- Door over the scrap pans of a laser cutter, opened by hand each week to 95 degrees. 80 a year.
- Datum: lower left corner of its opening, on the outer face of the 2 mm front skin; x right, z up, depth inward. The opening is 868 x 265 mm, and the door shuts flush.
- Pivots: 6 mm shoulder screws, 5 mm long, from below and above at x 19, depth 15, each with a 2.9 mm spacer.
- Behind the skin a frame upright ends at x = -7.
- Cam lock: 19 mm body with 16 mm flats, at x 820, z 102.
- Keeper that stops the door: face at depth 25, x 848 to 876, z 82 to 122.
- A steel bar, 25 x 6 mm and 0.9 kg, is joined to the inside of the face at x 70 to 860, z 253 to 259. It carries the door's stay.
- Dusty workshop.

A shallow pan does every job here: 1.5 mm DC01, 862 x 259 mm, with all four edges folded back to a depth of 25 mm. That leaves a 3 mm gap all round, which takes the 2.9 mm spacers.

Each fold is used. The top and bottom ones hold the 6.2 mm pivot holes, and the edge of the right one lands on the keeper, so the door needs no separate stop. Together they stiffen a wide, thin face.

The door and its bar weigh about 4.2 kg. Hung 415 mm from the pivots, that puts 41 x 415 / 257 = 66 N sideways on each, or 7 MPa in the hole's edge.

The pivots sit 16 mm from the door's left edge and 15 mm behind its face. The corner therefore swings on a radius under 22 mm and clears the upright, 26 mm away.

The lock's hole has two flats, so the barrel can't turn with the key. The blank is laser-cut and folded, then powder coated once the bar is welded in.

The model, in CadQuery:

```python
"""Right door, drawn as seen from inside.

The origin is the middle of its outer face, at x 434, z 132.5 from the brief's datum.
Here x runs the other way, toward the pivots; y is up and z points inward.
BASE_Z, SILL_TOP, OPENING_Z and LOCK_Z are heights above the floor.
"""

import math
import cadquery as cq

BASE_Z = 125
SILL = 70
SILL_TOP = BASE_Z + SILL
OPENING_H, GAP, PANEL_T = 265, 3, 1.5
OPENING_Z = SILL_TOP + OPENING_H / 2
DOOR_OPENING = 868
DOOR_DEPTH = 25
PIVOT_X = 19
PIVOT_Y = 15
LOCK_IN = 48
LOCK_Z = 297
PIVOT_BORE = 6.2
UP = (0, 0, 1)


def flange(a, b, t, leg, ears):
    """Folds a flange up from the edge a to b of a sheet on z = 0 that lies to the edge's left."""
    a, b = cq.Vector(*a), cq.Vector(*b)
    length = (b - a).Length
    along = (b - a).normalized()
    out = along.cross(cq.Vector(*UP))
    s = math.sqrt(0.5)
    bend = (
        cq.Workplane(cq.Plane(b, out, along * -1))
        .moveTo(0, 0)
        .threePointArc((2 * t * s, 2 * t * (1 - s)), (2 * t, 2 * t))
        .lineTo(t, 2 * t)
        .threePointArc((t * s, 2 * t - t * s), (0, t))
        .close()
        .extrude(length)
    )
    wall = (
        cq.Workplane(cq.Plane(b + along * ears, out, along * -1))
        .moveTo(1.5 * t, 2 * t + leg / 2)
        .rect(t, leg)
        .extrude(length + 2 * ears)
    )
    return bend.union(wall)


def pan(length, width, depth, t):
    """A sheet on z = 0 with four flanges, to outside sizes."""
    x, y = length / 2 - 2 * t, width / 2 - 2 * t
    body = cq.Workplane("XY").box(2 * x, 2 * y, t, centered=(True, True, False))
    corners = [(-x, -y), (x, -y), (x, y), (-x, y)]
    for a, b in zip(corners, corners[1:] + corners[:1]):
        body = body.union(flange(a, b, t, depth - 2 * t, ears=t - 0.3))
    return body


opening = DOOR_OPENING
high = OPENING_H
lock_z = LOCK_Z - OPENING_Z

pivot = (
    cq.Workplane("XZ", origin=(opening / 2 - PIVOT_X, high / 2, PIVOT_Y))
    .circle(PIVOT_BORE / 2)
    .extrude(high)
)
lock = (
    cq.Workplane("XY")
    .circle(9.6)
    .extrude(PANEL_T)
    .intersect(cq.Workplane("XY").rect(20, 16.2).extrude(PANEL_T))
    .translate((LOCK_IN - opening / 2, lock_z, 0))
)

result = (
    pan(opening - 2 * GAP, high - 2 * GAP, DOOR_DEPTH, PANEL_T)
    .cut(pivot)
    .cut(lock)
)
```
